- Last mechanical stop of a motor-driven axis, and holder of the limit switch that trips just before it.
- It stands on a flat plate. Datum: the middle of the struck face, at plate level.
- A gear wheel turns over it, 33 mm above the plate.
- A metal dog or pin meets the struck face square on, anywhere between 3 and 30 mm above the plate, with up to 1,900 N.
- Switch: M8 × 0.75 body, 28 mm long, on an axis 22 mm above the plate. Its plunger points at the dog. The trip point must be adjustable, with an 11 mm lock nut behind.
- The plate can take M5 threads and 6 mm dowels.
- The block must not shift after a hit, or the trip point is lost.
- Four in each product: 400 a year. Inside the closed housing of an outdoor machine, greasy.

One wall can do both jobs: the dog strikes it, and the switch looks through it. The block is an L of milled 6061, 26 wide, 36 long and 30 high.

- The wall is 10 mm thick. In the worst case the hit lands at the top edge, 20 mm above the foot: 1,900 × 20 / 433 mm³ = 88 MPa.
- The switch screws through the wall at 22 mm. Turning it sets the trip point, and the nut locks it from behind, over the foot.
- The foot is 10 mm thick. Two M5 screws stand 18 mm behind the struck face, close to the wall, where the hit tries to lift it.
- Two 6 mm dowels at 29 mm take the push. Each sees 950 N over 28 mm², or 34 MPa, so the block doesn't rely on friction alone.
- The rear corners are rounded to 6 mm.

The part in CadQuery (millimetres):

```python
"""Stop block."""

import cadquery as cq

CLEAR = {3: 3.4, 4: 4.5, 5: 5.5, 6: 6.6, 8: 9, 10: 11}
FIT = 0.02  # interference of a press fit, and play of a slip fit
DOWEL_D = 6
STOP_W, STOP_L, STOP_H, STOP_WALL, STOP_FOOT, STOP_R, STOP_HEEL_R = 26, 36, 30, 10, 10, 2, 6
STOP_SCREWS, STOP_DOWELS, STOP_TAP_M = [(-7, -18), (7, -18)], [(-6, -29), (6, -29)], 5  # the dowels take the push, and the screws stand close behind the struck wall
SWITCH_PORT_M = 8
SWITCH_Z = 22

block = (
    cq.Workplane("XY")
    .rect(STOP_W, STOP_L)
    .extrude(STOP_H)
    .translate((0, -STOP_L / 2, 0))
    .edges("|Z and <Y")
    .fillet(STOP_HEEL_R)
    .edges("|Z and >Y")
    .fillet(STOP_R)
)

block = block.cut(
    cq.Workplane("XY")
    .box(STOP_W, STOP_L, STOP_H, centered=(True, False, False))
    .translate((0, -STOP_WALL - STOP_L, STOP_FOOT))
)

for places, d in ((STOP_SCREWS, CLEAR[STOP_TAP_M]), (STOP_DOWELS, DOWEL_D + FIT)):
    block = block.cut(cq.Workplane("XY").pushPoints(places).circle(d / 2).extrude(STOP_FOOT))

block = block.cut(
    cq.Workplane("XZ", origin=(0, 0, SWITCH_Z)).circle(SWITCH_PORT_M / 2).extrude(STOP_WALL)
)

result = block
```
